- Pivot on which a tractor's front axle swings 8° each way.
- Datum: rear face of the rear support; distances run forward.
- Two frame supports, 0 to 25 and 482 to 507 mm, are bored 70.1.
- Two bronze bushes in the axle, 26 to 71 and 436 to 481 mm, are bored 70.1 once pressed in. They are greased.
- A 10 mm keeper plate lies on the front support's outer face. It takes two M12 x 30 screws into the pivot, 18 above and below its axis, and two into the support.
- Worst load: about 170 kN on one bush, in a full brake stop with the axle's weight on it.
- Mud, water, slow small movements for years.
- The pivot must neither turn nor creep out, and must come out for service.
- 25 a year.

Slow rocking in mud wears and rusts a soft pin, so this one is ground, hardened and chromed shafting, bought at 70 mm and sawn to length. In 70.1 mm bores it slides in by hand and still fits the bushes closely.

The worst bush pushes 36 mm from the middle of its support: 170 kN × 36 mm = 6.1 kNm. On 70 mm round that is 182 MPa, which this steel carries.

It is 507 mm long, flush with both supports' outer faces, so that the keeper lies flat on pin and support together. Two M12 threads in the front end, 36 mm apart, take the keeper's screws. Two screws stop it turning as well as sliding. The holes are 35 mm deep, well past the 20 mm that the screws reach, and are drilled in the soft core within the hard skin. The same threads help to pull the pin out.

The model, in build123d:

```python
"""Swing pin."""

from build123d import *

WHEELBASE = 3280
CASE = 265
CASE_T = 25
SWING_PIN = 70
BUSH_COLLAR = 5
BOX_FRONT = 180
ADD = Mode.ADD
CUT = Mode.SUBTRACT
FAR = 6000
ON_FLOOR = (Align.CENTER, Align.CENTER, Align.MIN)
CENTRE = [(0, 0)]


def rounds(spots, d, start, end, mode=ADD, plane=Plane.XY):
    """Cylinders at the spots of a plane, from start to end along its normal."""
    with Locations(plane.offset(start)), Locations(*spots):
        Cylinder(d / 2, end - start, align=ON_FLOOR, mode=mode)


def holes(spots, d, start=-FAR, end=FAR, plane=Plane.XY):
    rounds(spots, d, start, end, CUT, plane)


SUPPORT_X = (WHEELBASE - CASE - BUSH_COLLAR - 1 - CASE_T, WHEELBASE + BOX_FRONT + BUSH_COLLAR + 1)
PIN_SCREWS = [(0, -18), (0, 18)]
length = SUPPORT_X[1] + CASE_T - SUPPORT_X[0]

with BuildPart() as part:
    rounds(CENTRE, SWING_PIN, 0, length)
    holes(PIN_SCREWS, 12, length - 35)

result = part.part
```
